Slurry and rinse water leave a stainless steel 304 pan through one outlet. Design the outlet pipe.

Heights are from the top of the deck on which the pan stands. The pan's floor, 1.9 mm sheet, slopes by 1.5° and lies there from about 2.8 to 4.7 mm. The deck is 12.7 mm thick and has a slot 46 mm wide for the pipe. Underneath, a diverter valve is clamped onto the pipe: its socket is 32 mm in diameter, open at -33 and with its stop at -60. The valve's own passage is 26 mm.

The pipe carries the valve and a short hose, about 10 N. Flow is up to 8 l/min, with grit and chips of wafer. Nothing may stand proud in the pan or hold a puddle. 60 a year.

A length of tube does all of this: 304, like the pan, so that it can be welded in and passivated with it.

- **Outside 32 mm.** It fits the valve's socket directly, with no turned end.
- **Wall 2 mm.** This matches the pan's 1.9 mm floor, so both heat alike under the torch. The bore is then 28 mm, wider than the valve's 26 mm, so the pipe isn't the narrowest place.
- **Length 64 mm.** From the stop at -60 it ends at 4 mm, inside the floor's thickness. No rim stands up in the pan, and the floor drains dry.

In the socket 27 mm of the pipe is held, which is ample for 10 N. The slope across the pipe is under 1 mm, so the end is sawn square and the weld takes up the difference. Both ends are deburred.

The model, in OpenSCAD:

```openscad
// Drain stub. z = 0 is its lower end, 60 mm below the top of the deck.

$fn = 96;

DRAIN_D = 32;
DRAIN_L = 64;
eps = 0.01;

module ring(d, bore, height) {
    difference() {
        cylinder(d = d, h = height);
        translate([0, 0, -eps])
            cylinder(d = bore, h = height + 2 * eps);
    }
}

ring(DRAIN_D, DRAIN_D - 4, DRAIN_L);
```
